- Closes the opening in a mobile robot's rear skirt and carries the socket that meets the charging dock.
- Datum: robot's middle, heights from the floor.
- Opening: 279.4 wide, from 52.3 to 146.7 high, corners R3.7, in 2 mm sheet. The panel should lie flush.
- Frame behind it: M5 threads at x = ±128, heights 64 and 135; open inside for 234 of width.
- Socket behind the panel: mouth 98 x 47, R6, centred 95 high; M5 threads at x = ±67, heights 80 and 110; its stiff flange is 150 wide.
- The dock pushes with up to 100 N.
- Comes off from outside with its socket. 200 a year.

To lie flush in 2 mm skirt, the panel is 2 mm sheet as well: DC01, laser-cut flat and powder-coated like its surroundings. At 278 x 93 mm it leaves a gap of 0.7 mm all round, and the corner radius of 3 mm keeps that gap even.

The window matches the socket's mouth, 98 x 47 with 6 mm corners, so the dock's fork meets no step.

Behind the window the socket's flange does the stiffening. The dock pushes the flange away from the panel, so only the socket's screws, at 67 mm, hold the two together, and the panel works alone from there to the frame, at 117. Half of the dock's 100 N bends it with 50 N × 50 mm = 2.5 N m, about 46 MPa over the 82 mm of height that two screw holes leave.

Eight 5.5 mm holes take M5 screws: four to the frame, four to the socket. With the outer four undone, panel and socket come away as one.

CAD program (FreeCAD, mm):

```python
"""Charge panel, drawn lying flat: y is the height above the floor, and z points out of the robot."""

import FreeCAD as App
import Part
from FreeCAD import Vector

SKIN = 2  # skirts, shells and panels
CHARGE_W, CHARGE_Z = 278, (53, 146)
CHARGE_SCREWS = [(x, z) for x in (-128, 128) for z in (64, 135)]
WINDOW, WINDOW_Z = (98, 47, 6), 95
SOCKET_SCREWS = [(x, y) for x in (-67, 67) for y in (-15, 15)]
CLEAR = {3: 3.4, 4: 4.5, 5: 5.5, 6: 6.6, 8: 9}


def rounded_plate(width, height, radius, y):
    """A plate SKIN thick with rounded corners, centred on (0, y)."""
    plate = Part.makeBox(width, height, SKIN, Vector(-width / 2, y - height / 2, 0))
    corners = [e for e in plate.Edges if e.BoundBox.ZLength > SKIN / 2]
    return plate.makeFillet(radius, corners)


panel = rounded_plate(CHARGE_W, CHARGE_Z[1] - CHARGE_Z[0], 3, sum(CHARGE_Z) / 2)
cutters = [rounded_plate(*WINDOW, WINDOW_Z)]
for x, y in CHARGE_SCREWS + [(x, WINDOW_Z + y) for x, y in SOCKET_SCREWS]:
    cutters.append(Part.makeCylinder(CLEAR[5] / 2, SKIN, Vector(x, y, 0)))

result = panel.cut(cutters)
Part.show(result)
```
